A small actuator's rear shaft ends too early: an angle adjuster has been put behind it, and the magnet that works the position switches must sit beyond that. This part carries the rotation through.

With height 0 at the upper face of the adjuster's lever:
- The shaft stands 3 mm proud, 6 mm g7, with a flat 0.5 mm deep.
- The far end must be at 28 mm, 8 mm in diameter, with a flat 1 mm deep and 8 mm long, facing the same way as the shaft's.
- Between 6.5 and 11.3 mm it passes a fixed hole of 9 mm.
- Below the hole, stop blocks come in to 6.2 mm radius.
- It drives only a light plastic lever with a magnet, at up to 3,000° per second.
- Needed: 3,000 a year.

Hardly any torque passes here; what counts is running true over 28 mm from a grip only 3 mm long. The part is turned from aluminium 6061-T6 bar, stem first. The socket is then bored with the stem in a collet, so both share one axis. The socket has 0.02 mm of play on the nominal shaft and is 3.5 mm deep, so the part seats on the lever and not on the shaft's tip.

The lower end is a hub 11 mm across and 5.5 mm high. It gives an M2 set screw 2.5 mm of thread, and a 3 mm screw on the shaft's flat ends flush with the hub, clear of the blocks at 6.2 mm radius. The hub stops 1 mm below the fixed wall.

Above it the 8 mm stem passes the 9 mm hole with 0.5 mm all round. The upper flat and the screw hole are cut in one set-up, which keeps both flats facing the same way.

The part in build123d (millimetres):

```python
"""Coupling. Carries the size 20 shaft through the adjuster, and ends like the rear shaft of size 30."""

from dataclasses import dataclass
from math import cos, radians, sin
from build123d import *

@dataclass(frozen=True)
class Bearing:
    """A deep-groove ball bearing of the catalogue."""
    name: str
    bore: float
    outside: float
    width: float
    grams: float

    @property
    def race_d(self):
        return self.bore + 2 * SHOULDER


@dataclass(frozen=True)
class Frame:
    """The sizes that change with the frame size."""
    size: int
    body_d: float
    body_l: float
    split: float
    pilot_d: float
    front_pilot: float
    rear_pilot: float
    bolt_circle: float
    bolt: float
    pocket_w: float
    pocket_h: float
    port_z: float
    spot_d: float
    shaft_d: float
    front_end: float
    rear_end: float
    flat_depth: float
    front_flat: float
    rear_flat: float
    flange_h: float
    bore_d: float
    front_corner: float
    rear_corner: float
    hub_d: float
    front_bearing: Bearing
    rear_bearing: Bearing
    o_ring_d: float
    blade_t: float
    vane_t: float
    pin_d: float
    pin_r: float
    dowel_l: float
    untapped: float
    rib_w: float
    body_screw: float
    base_screw: float

    def bearing(self, way):
        return self.rear_bearing if way > 0 else self.front_bearing

    @property
    def front_wall(self):
        return self.front_bearing.width + BEARING_WALL

    @property
    def chamber_l(self):
        return self.body_l - self.front_wall - REAR_WALL

    @property
    def middle(self):
        return self.front_wall + self.chamber_l / 2

    @property
    def rear_l(self):
        return self.body_l - self.split

    @property
    def core_d(self):
        return round(self.bolt - PITCH[self.bolt], 2)

    @property
    def gland_d(self):
        return self.shaft_d + 2 * GLAND_H

    @property
    def relief_d(self):
        return self.gland_d + 2 * RELIEF_W

    @property
    def bearing_d(self):
        """Both ends of the hub are sized for the larger bearing, so that the air puts no thrust on the shaft."""
        return max(self.front_bearing.outside, self.rear_bearing.outside)

    @property
    def flare_d(self):
        return self.bearing_d + 2 * SLEEVE_T

    @property
    def flat_x(self):
        return self.shaft_d / 2 - self.flat_depth


MR126, B687, B688 = Bearing("MR126 open", 6, 12, 3, 1.3), Bearing("687 open", 7, 14, 3.5, 2.1), Bearing("688A open", 8, 16, 4, 3.2)
S20 = Frame(size=20, body_d=42, body_l=29, split=14, pilot_d=14, front_pilot=4.5, rear_pilot=1.5,
            bolt_circle=36, bolt=4, pocket_w=7.5, pocket_h=4.5, port_z=20, spot_d=9,
            shaft_d=6, front_end=20, rear_end=10, flat_depth=0.5, front_flat=10, rear_flat=7, flange_h=4.5,
            bore_d=28.4, front_corner=2.5, rear_corner=2.5, hub_d=9, front_bearing=MR126, rear_bearing=B687, o_ring_d=5.8,
            blade_t=2.5, vane_t=4.4, pin_d=2.5, pin_r=10.5, dowel_l=16, untapped=0.5, rib_w=7.5, body_screw=16, base_screw=12)
S30 = Frame(size=30, body_d=50, body_l=40, split=18, pilot_d=16, front_pilot=5, rear_pilot=2,
            bolt_circle=43, bolt=5, pocket_w=9, pocket_h=5.5, port_z=30, spot_d=10,
            shaft_d=8, front_end=22, rear_end=13, flat_depth=1, front_flat=12, rear_flat=8, flange_h=5.5,
            bore_d=35.5, front_corner=3, rear_corner=4.5, hub_d=10, front_bearing=B688, rear_bearing=B688, o_ring_d=7.8,
            blade_t=3, vane_t=5, pin_d=3, pin_r=11.8, dowel_l=20, untapped=3, rib_w=1.2, body_screw=25, base_screw=16)
PITCH = {2: 0.4, 2.5: 0.45, 3: 0.5, 4: 0.7, 5: 0.8}  # ISO 261 coarse threads
EDGE = 0.3
BEARING_WALL, REAR_WALL = 1, 5
GLAND_H = 1.3
RELIEF_W = 1
SHAFT_FIT = 0.01
SHOULDER = 0.8
SLEEVE_T = 1
RING_L = 22
LEVER_T = 4
COUPLING_D, COUPLING_HUB, COUPLING_SOCKET, COUPLING_SCREW, COUPLING_SCREW_Z = 11, 5.5, 3.5, 2, 1.8
COUPLING_PLAY = 0.02
LEVER_Z = S20.rear_end - S20.rear_flat
COUPLING_Z = LEVER_Z + LEVER_T
COUPLING_L = RING_L + S30.rear_end - COUPLING_Z
UP = (Align.CENTER, Align.CENTER, Align.MIN)


def polar(r, angle):
    return r * cos(radians(angle)), r * sin(radians(angle))


def radial(r, angle, z):
    """A plane at radius r whose normal points away from the axis."""
    return Plane((*polar(r, angle), z), x_dir=(0, 0, 1), z_dir=(*polar(1, angle), 0))


with BuildPart() as coupling:
    Cylinder(COUPLING_D / 2, COUPLING_HUB, align=UP)
    Cylinder((S30.shaft_d - SHAFT_FIT) / 2, COUPLING_L, align=UP)
    Cylinder((S20.shaft_d + COUPLING_PLAY) / 2, COUPLING_SOCKET, align=UP, mode=Mode.SUBTRACT)
    rims = coupling.edges().filter_by(GeomType.CIRCLE).group_by(Axis.Z)
    chamfer(rims[0] + rims[-1], EDGE)
    with Locations((S30.flat_x + S30.shaft_d / 2, 0, COUPLING_L)):
        Box(S30.shaft_d, S30.shaft_d, 2 * S30.rear_flat, mode=Mode.SUBTRACT)
    with Locations(radial(0, 0, COUPLING_SCREW_Z)):
        Cylinder(COUPLING_SCREW / 2, COUPLING_D, align=UP, mode=Mode.SUBTRACT)

result = coupling.part
```
